When a server lifter's load is moved sideways, its rising mast leans against the fixed one. This small part takes that thrust at the mast's foot, between the end of a roller axle and the wall of a steel channel.

- The axle's end has a 10 mm hole, 7 mm deep.
- The channel's wall is 3.4 mm from the axle's end. A 0.5 mm shim ring, 10.1 × 16 mm, goes between part and axle, and 0.2 mm play must remain.
- The axle carries a bearing with a 20 mm bore, which should come off over this part.
- Thrust up to 1.6 kN. It slides on bare steel at 25 mm/s, 1,145 mm each way, without regular greasing.
- Wear should fall on this part, not on the channel.
- 600 a year.

Sliding on bare steel without regular grease calls for a plastic, and acetal slides well, is stiff and wears before the channel does. The button is turned from rod.

The gap sets the head's height: 3.4 − 0.5 − 0.2 = 2.7 mm. As the face wears, a thicker shim restores the play.

The head is 18 mm across, so a 20 mm bearing passes over it. A 0.9 mm chamfer lets it ride over small steps and leaves a 16.2 mm flat, or 206 mm². The full 1.6 kN then presses with 7.8 MPa, well below what acetal bears at rest. Sliding under that pressure wears it faster, so it suits occasional use only.

The shank is 10.08 mm in diameter for a press fit, with a lead-in chamfer. At 6 mm long it stops short of the hole's bottom, so the head always seats on the shim.

The model, in CadQuery:

```python
"""Foot button."""

import cadquery as cq

FOOT_BUTTON = (18, 2.7)
BUTTON_SHANK = (10, 6)


def button(across, high):
    d, long, lead = BUTTON_SHANK[0] + 0.08, BUTTON_SHANK[1], high / 3
    head = cq.Workplane("XY").circle(across / 2).extrude(high).faces(">Z").edges().chamfer(lead)
    shank = cq.Workplane("XY").circle(d / 2).extrude(-long).faces("<Z").edges().chamfer(0.5)
    return head.union(shank)


result = button(*FOOT_BUTTON)
```
